Background: a survey boat's frame is held to each of its air-filled fabric floats at two points. This part is the hard point on the float.

Heights are from the float's axis:
- Below: the float, a cylinder of 90 mm radius that flexes a little.
- Above: a bracket whose flat underside, 76 mm along the float and 68 across, lies at 96. A pocket in it, 36.6 mm along, 12.6 across and 29.5 high, is free for this part.
- An M5 bolt crosses the pocket's middle at 115, athwart the float.
- When the boat grounds on one float, each foot takes 178 N fore and aft, applied at 150.
- The fabric must not be cut or peeled.
- Sun, brackish water; 40 a year.

The load tries to peel the foot off: 178 N x 60 mm is 10.7 N m at the fabric. So I spread the foot over about 78 mm along the float and 100 round it. On a firm backing that would keep the peak pull on the bond near 0.1 MPa, but fabric takes the load at the foot's rim: 10.7 N m on a rim of 78 x 100 mm is about 1.1 N/mm at the ends, in peel. A glued sample must hold that with a good margin before the feet go on.

Its underside is the float's own 90 mm radius and its top the flat that the bracket needs, with sloping sides between. Printing in PA12 gives that shape without a tool, and the nylon takes knocks. The plate is 6 mm thick over the float's crown. Along the sides it ends in a blunt land about 3.5 mm wide, because a feather edge would print ragged and lift. Grounding rocks the foot onto its fore and aft ends, where a bare corner of about 75 degrees could cut the fabric, so both of these lower edges are rounded to 2 mm. That costs the bond about 3 mm at each end.

A tongue of 36 x 12 x 29 mm fills the pocket with 0.3 mm to spare each side, so the bracket can't twist on its single bolt. The bolt's hole is 5.4 mm.

The model, in CadQuery:

```python
"""Float foot."""

from math import sqrt
import cadquery as cq

FLOAT_R = 90
FOOT_L, FOOT_HALF, FOOT_TOP = 90, 52, 96
FOOT_LUG = (36, 12, 29)
BRACKET_L = 76
BRACKET_W = 68
BRACKET_BOLT_Z = 115
END_R = 2  # grounding rocks the foot onto its lower end edges

edge = sqrt(FLOAT_R**2 - FOOT_HALF**2)
length, width, height = FOOT_LUG
lean = (FOOT_L - BRACKET_L - 2) / 2 / (FOOT_TOP - edge)
reach = FOOT_L / 2 - 0.2 + lean * edge  # of the sloping ends, at the axis; they lie just inside the loft's

float_body = cq.Workplane("YZ", origin=(-FOOT_L, 0, 0)).circle(FLOAT_R).extrude(2 * FOOT_L)
foot = (
    cq.Workplane("XZ")
    .polyline([(-reach, 0), (reach, 0), (0, reach / lean)])
    .close()
    .extrude(FOOT_HALF + 8, both=True)
    .cut(float_body)
    .edges("not %LINE")
    .fillet(END_R)  # before the sides are shaped: beside the lands the plate is too thin for it
)

bottom = (
    cq.Sketch()
    .rect(FOOT_L, 2 * FOOT_HALF + 4)
    .vertices()
    .fillet(3)  # these corners stay clear of the underside
    .reset()
)
top = cq.Sketch().rect(BRACKET_L + 2, BRACKET_W + 2).vertices().fillet(6).reset()
sides = (
    cq.Workplane("XY", origin=(0, 0, edge))
    .placeSketch(bottom, top.moved(cq.Location(cq.Vector(0, 0, FOOT_TOP - edge))))
    .loft()
)
foot = foot.intersect(sides)

foot = foot.cut(
    cq.Workplane("XY", origin=(0, 0, edge + 2.5)).rect(2 * FOOT_L, 3 * FOOT_HALF).extrude(-10)
)  # no feather edge

lug = (
    cq.Workplane("XY", origin=(0, 0, FOOT_TOP))
    .box(length, width, height, centered=(True, True, False))
    .edges("|Y and >Z")
    .chamfer(9)
    .faces("<Y")
    .workplane(origin=(0, 0, BRACKET_BOLT_Z))
    .hole(5.4)
)

result = foot.union(lug)
```
